Design the block that holds an end-stop screw on a toothed track. Datum: the shaft's axis and the track's top, z = 0; x and y lie in that plane.
- Fine screw M3 x 8: along y at x = 12.5, z = 6.5, its tip at y = 4.7. A thin M3 locknut goes on its tip side; a 1.5 key must reach its other end.
- Track: 3.6 thick, with radial teeth every 5 degrees from 16.1 to 20.2 radius, flanks at 30 degrees to the axis, and a slot 3.2 wide at 14 radius. The gaps between the teeth are centred at 0, 5, 10 degrees and so on from x; at each radius they are 0.62 of the pitch wide at the top and 0.35 of it deep.
- Clamp: an M3 screw at 14 radius, 53 degrees from x, pulls 2.5 kN on a loose nut, 7 x 5 x 3.5, under the track.
- A track screw, its head 6.7 across, is driven in past the block at 16.7 radius, 75 degrees.
- A hood leaves 19.5 radius.
The screw's tip takes blows of 650 N. The setter loosens the clamp, lifts the block and moves it round. 10,000 a year, plus as many mirror images.

Friction alone shouldn't hold a stop, so the foot has teeth that mesh with the track's. A blow of 8.1 N m at about 17.7 mm radius pushes the 30 degree flanks up with roughly 265 N, and the clamp pulls with 2,500.

A tongue 3 mm wide drops into the slot and keeps the loosened block on its path. It is 5.1 mm long, so 1.5 mm stands out below the track. There it holds the nut against turning and takes it along when the block moves.

The body spans the slot from 9.4 to 19.1 mm radius and is 9 mm high, which puts 2.5 mm of height above the fine screw's axis. Its front face lies at y = 7.8, behind the locknut. The screw's thread runs right through, so the key enters from the back. A notch lets the track screw pass.

Teeth, tongue and outline all lie along one pressing direction, so the block is sintered, in stainless steel, and then tapped.

CAD program (CadQuery, mm):

```python
"""Stop block A. About the shaft's axis, with the fine screw along y; its toothed foot is z = 0."""

import math
import cadquery as cq

TRACK_Z, TRACK_T = 16.5, 3.6
TRACK_SCREWS = [(0, 16.7), (0, -14.4)]
TRACK_SINK = 6.8
SLOT_R = 14
SLOT_ROOT, SLOT_TIP = 2.4, 0.5  # radii of the outer and inner corner at the slot's end, which the tongue's end follows
TOOTH_PITCH = 5
TEETH_TO = 75
TEETH_IN, TEETH_OUT, TOOTH_FLANK, TOOTH_PLAY = 16.1, 20.2, 30, 0.06
TOOTH_FOOT, TOOTH_H = 0.62, 0.35  # as shares of the pitch at each radius
TRACK_TOP = TRACK_Z + TRACK_T
STOP_R = 12.5
STOP_ANGLE = 15  # the block is drawn turned back by this from its place on the track, where TRACK_SCREWS and TEETH_TO are measured
LEVER_Z, LEVER_T = 21.1, 11
BLOCK_T, BLOCK_FRONT, BLOCK_IN, BLOCK_R, BLOCK_END = 9, 7.8, 9.4, 19.1, 69
CLAMP_ANGLE = 53
CLAMP_CLEAR = 3.2
TONGUE_FROM, TONGUE_H, TONGUE_W, TONGUE_PLAY = 30, TRACK_T + 1.5, 3, 0.1
FINE_THREAD = 3
FINE_Z = LEVER_Z + LEVER_T / 2 - TRACK_TOP
NUT_ALONG = 5


def polar(r, angle):
    return r * math.cos(math.radians(angle)), r * math.sin(math.radians(angle))


def slope(angle):
    return math.tan(math.radians(angle))


CLAMP = polar(SLOT_R, CLAMP_ANGLE)


def sector(inner, outer, start, end):
    """Part of a ring, between two angles."""
    middle = (start + end) / 2
    return (
        cq.Workplane()
        .moveTo(*polar(inner, start))
        .threePointArc(polar(inner, middle), polar(inner, end))
        .lineTo(*polar(outer, end))
        .threePointArc(polar(outer, middle), polar(outer, start))
        .close()
    )


def face_teeth(angles, play=0.0):
    """Radial teeth that hang below z = 0 and grow with the radius; they bear on their flanks, and play comes off their tips and ends."""
    lean = slope(TOOTH_FLANK)
    inner, outer = TEETH_IN + 3 * play, TEETH_OUT - 3 * play
    low, high = [r * math.radians(TOOTH_PITCH) * TOOTH_H - play for r in (inner, outer)]
    tooth = (
        cq.Workplane("XZ")
        .polyline([(inner, 0), (inner + low * lean, -low), (outer - high * lean, -high), (outer, 0)])
        .close()
        .extrude(TRACK_T, both=True)
    )
    across, along = polar(1, TOOTH_PITCH * TOOTH_FOOT / 2)
    for side in (1, -1):
        flank = cq.Plane((0, 0, 0), normal=(along, -side * across, lean))
        tooth = tooth.cut(cq.Workplane(flank).rect(5 * TEETH_OUT, 5 * TEETH_OUT).extrude(-TEETH_OUT))
    return [tooth.rotate((0, 0, 0), (0, 0, 1), angle) for angle in angles]


def block_outline(height):
    """It stands on both sides of the slot; a notch lets a track screw by."""
    front = cq.Workplane(origin=(0, BLOCK_FRONT, 0)).rect(BLOCK_R, BLOCK_R, centered=False).extrude(height)
    notch = (
        cq.Workplane()
        .transformed(rotate=(0, 0, 90 - STOP_ANGLE))
        .moveTo(TRACK_SCREWS[0][1], 0)
        .circle(TRACK_SINK / 2 + 0.1)
        .extrude(height)
    )
    return (
        sector(BLOCK_IN, BLOCK_R, 0, BLOCK_END)
        .extrude(height)
        .intersect(front)
        .cut(notch)
        .edges("|Z")
        .fillet(0.5)
    )


def block_tongue():
    """It fills the slot's width and guides the loosened stop; below the slot it drives the nut and keeps it from turning."""
    nut = (
        cq.Workplane()
        .transformed(rotate=(0, 0, CLAMP_ANGLE))
        .moveTo(SLOT_R, 0)
        .rect(3 * TONGUE_W, NUT_ALONG + 2 * TONGUE_PLAY)
        .extrude(-TONGUE_H)
    )
    tongue = (
        sector(SLOT_R - TONGUE_W / 2, SLOT_R + TONGUE_W / 2, TONGUE_FROM, CLAMP_ANGLE)
        .extrude(-TONGUE_H)
        .cut(nut)
    )
    for side, radius in ((1, SLOT_ROOT), (-1, SLOT_TIP)):
        corner = (*polar(SLOT_R + side * TONGUE_W / 2, TONGUE_FROM), -TONGUE_H / 2)
        tongue = tongue.edges("|Z").edges(cq.selectors.NearestToPointSelector(corner)).fillet(radius - TONGUE_PLAY)
    clamp = cq.Vector(*CLAMP, -TONGUE_H / 2)
    return tongue.edges("|Z").sort(lambda e: (e.Center() - clamp).Length)[:2].fillet(0.4)


def block_teeth():
    outline = block_outline(-1)
    teeth = face_teeth(range(5 * TOOTH_PITCH, TEETH_TO - STOP_ANGLE + 1, TOOTH_PITCH), TOOTH_PLAY)
    return [tooth.intersect(outline) for tooth in teeth]


block = block_outline(BLOCK_T)
for tooth in block_teeth():
    block = block.union(tooth)
block = block.union(block_tongue())
block = block.faces(">Z").workplane(origin=(*CLAMP, BLOCK_T)).hole(CLAMP_CLEAR)
block = block.cut(
    cq.Workplane("XZ", origin=(STOP_R, BLOCK_FRONT, FINE_Z))
    .circle(FINE_THREAD / 2)
    .extrude(-(BLOCK_R - BLOCK_FRONT))
)

result = block
```
